In a forklift's motor controller, a semiconductor disc is clamped between a live base block and this part, which takes the current from the disc's upper pole and soaks up heat at peak load. Datum: the disc's axis on this part's underside; +y points to the rear.
- Disc: 25 mm pole, 8 kN, centred by a 3 mm pin reaching 8.5 mm up; seat flat within 0.025 mm
- Clamp bolts at y ±41 pass through in insulating tubes, 14 mm outside
- Above: an insulating housing with a central peg, 5.9 mm by 3 mm long
- Cable or busbar: M6 bolt from above at (30.5, -49.5), up to 13.1 mm deep
- Snubber tab: M4 screw, 8.3 mm deep, at x 20, 12.5 mm up, in a rear face at y 57
- 150 A for an hour, 450 A for 10 s
- 350 W for 10 s may warm it by 10 K
- Still air, 50 °C
- Room: 84 x 118 x 28 mm; at most 1 kg
- 3,000 a year

With no airflow, fins would gain little in ten seconds, so this is a plain heat store. A block of 76 x 114 x 25 mm in 6061-T6 weighs 0.56 kg and holds about 0.56 x 900 = 500 J/K. The peak puts in 350 W x 10 s = 3,500 J, which warms it by 7 K. The same block in copper would weigh 1.9 kg, over the limit.

Two 14.5 mm holes let the insulating tubes through with 0.25 mm to spare all round. The hole for the housing's peg is 6 mm wide and 4 mm deep, 1 mm deeper than the peg, so the clamp force passes through the flat faces. The cable's M6 thread runs right through. The M4 thread in the rear face is blind.

It is sawn from flat bar and milled. The disc's seat and the holes that line up with it are cut from below in one set-up, which keeps the pin hole and the tube holes true to each other. The peg hole follows from above.

The model, in CadQuery:

```python
"""Upper sink."""

import cadquery as cq

M4 = (4, 0.7, 3.3)
M6 = (6, 1, 5)
THREAD_DEPTH, DRILL_DEPTH = 14, 18  # blind holes
PIN_D = 3
PIN_L = 10
PIN_OUT = 1.5
SINK_W, SINK_L, SINK_T, SINK_BOLT_EDGE = 76, 114, 25, 7.5
SINK_BOLT = (SINK_W / 2 - SINK_BOLT_EDGE, SINK_BOLT_EDGE - SINK_L / 2)
PEG_L = 3
PEG_HOLE = 6
CLAMP_PITCH = 82
SLEEVE_HOLE = 14.5
CLAMP_Y = (-CLAMP_PITCH / 2, CLAMP_PITCH / 2)
SNUBBER_X = 20
SINK_REAR_HOLE = (SNUBBER_X, SINK_L / 2, SINK_T / 2)

sink = (
    cq.Workplane("XY")
    .box(SINK_W, SINK_L, SINK_T, centered=(True, True, False))
    .faces(">Z")
    .workplane(origin=(0, 0, SINK_T))
    .pushPoints([(0, y) for y in CLAMP_Y])
    .hole(SLEEVE_HOLE)
    .faces("<Z")
    .workplane(origin=(0, 0, 0))
    .hole(PIN_D, PIN_L - PIN_OUT)
    .faces(">Z")
    .workplane(origin=(0, 0, SINK_T))
    .pushPoints([SINK_BOLT])
    .hole(M6[0])
    .faces(">Z")
    .workplane(origin=(0, 0, SINK_T))
    .hole(PEG_HOLE, PEG_L + 1)
    .faces(">Y")
    .workplane(origin=SINK_REAR_HOLE)
    .cboreHole(M4[2], M4[0], THREAD_DEPTH, DRILL_DEPTH)
)

result = sink
```
